This link carries the thrust in locking pliers from a 3.88 mm pin to the adjusting screw; 300,000 are needed a year. With the pin as datum and the tool locked, the screw's flat end, 4.6 mm across, stands 34.05 mm to the rear, centred 12.9 mm up, and the handle's flat ceiling is 16.4 mm up. The link's end must rock and slide against both. Its front sits in a U-shaped link, 4.0 mm wide inside, whose round floor lies 8.2 mm below the pin. It must stop on that floor when locked, and again after swinging 54 degrees. Further back it passes through a 3.6 mm slot in the handle, and a 2 x 8 mm spring pin across its end, 0.6 mm ahead of the end's centre and 1.2 mm below, keeps it from dropping out. The hardest squeeze brings about 5,700 N.

The slot limits the thickness, so I take 3.2 mm plate, blanked in C45 and hardened through to 50 HRC. The rear is a solid round heel, 6.9 mm across, which touches the screw and has 0.05 mm to spare under the ceiling at any angle.

Both stops are part of the outline. A projection underneath lands on the U's floor when locked, and the nose ahead of the pin lands there after 54 degrees. Each is bevelled to a 1 mm land, because a square edge would ride up on the round floor. Their height sets how far the toggle passes centre, so they are shaved with the link located on its pivot.

The waist is notched and lies about 4 mm off the line of thrust. There 5,700 N gives some 600 MPa, which the notch may double, against a yield near 1,500. This is the link's weakest place. The holes lie too close to the edge to punch and are drilled in a jig. Nickel plating finishes it, followed within hours by a night's baking at about 200 °C, because steel this hard takes up hydrogen in the bath and could crack under load.

The part in OpenSCAD (millimetres):

```openscad
// Toggle link.

$fn = 96;
eps = 0.01;

C = [4.5, -18.1];  // compound link in lower handle
D = [16.4, -12.9];  // toggle link in compound link
E = [47, 0];  // centre of the toggle link's round heel
TOGGLE_SWING = 54;
SHEET = 1.8;  // both handles
HOLE = 4;
BACK = 5.3;  // height of the handle's back, outside, above the screw's axis (y = 0 for C, D and E)
LINK_SHEET = 1.3;
LINK_RADIUS = 2;
LINK_BOTTOM = -4.3;
LINK_HALF = LINK_RADIUS + LINK_SHEET;
TOGGLE_PLATE = 3.2;
HEEL = 2 * (BACK - SHEET - 0.05);
HEEL_LEAN = 30;
STOP_LAND = 1;
// corners: x, y, radius
TOGGLE_TOP = [[-11.9, -1.2, 1.3], [-1, 3.4, 8], [7.1, 6, 3], [11.9, 3.8, 3], [15.1, 8.3, 6]];
TOGGLE_BOTTOM = [[23.9, 4.6, 12], [19.8, 0.2, 8], [19.1, -8.2, 1.5], [14, -8.2, 1.5], [9, -4, 6], [-1, -4.2, 6]];
LINK_FLOOR = C.y + LINK_BOTTOM + LINK_HALF - sqrt(pow(LINK_RADIUS, 2) - pow(STOP_LAND, 2) / 4) - D.y;
STOPS = [0, TOGGLE_SWING];
STOP_BEVEL = [
    [STOP_LAND / 2, LINK_FLOOR],
    [STOP_LAND / 2 + 2, LINK_FLOOR + 2],
    [STOP_LAND / 2 + 2, LINK_FLOOR - 3]
];
KEEPER_AT = E - D + [-0.6, -1.2];
KEEPER = 2;

function both_sides(corners) = concat(
    corners,
    [for (i = [len(corners) - 1 : -1 : 0]) [-corners[i].x, corners[i].y]]
);

function heel_point(angle) =
    E - D + HEEL / 2 * [cos(HEEL_LEAN + angle), sin(HEEL_LEAN + angle)];

function unit(v) = v / norm(v);

// Arc of the given radius, tangent to both sides of a corner
function rounded(before, corner, after, radius) =
    let (
        back = unit(before - corner),
        ahead = unit(after - corner),
        half = acos(back * ahead) / 2,
        centre = corner + unit(back + ahead) * radius / sin(half),
        start = corner + back * radius / tan(half) - centre,
        first = atan2(start.y, start.x),
        sweep = sign(cross(ahead, back)) * (180 - 2 * half),
        steps = ceil($fn * abs(sweep) / 360)
    )
    [for (i = [0 : steps])
        let (a = first + sweep * i / steps)
        centre + radius * [cos(a), sin(a)]];

module toggle_outline() {
    corners = concat(TOGGLE_BOTTOM, TOGGLE_TOP);
    points = concat(
        [heel_point(-90)],
        [for (c = corners) [c.x, c.y]],
        [heel_point(90)]
    );
    heel_steps = $fn / 2;
    polygon(concat(
        [for (i = [0 : len(corners) - 1])
            each rounded(points[i], points[i + 1], points[i + 2], corners[i][2])],
        [for (i = [0 : heel_steps]) heel_point(90 - 180 * i / heel_steps)]
    ));
}

module bevel() {
    rotate([0, -90, 0])
        linear_extrude(height = 50, center = true)
            polygon(both_sides(STOP_BEVEL));
}

module hole(diameter) {
    cylinder(h = TOGGLE_PLATE + 2 * eps, d = diameter, center = true);
}

module link() {
    difference() {
        linear_extrude(height = TOGGLE_PLATE, center = true)
            toggle_outline();

        for (angle = STOPS)
            rotate([0, 0, -angle])
                bevel();

        hole(HOLE);
        translate(KEEPER_AT)
            hole(KEEPER);
    }
}

link();
```
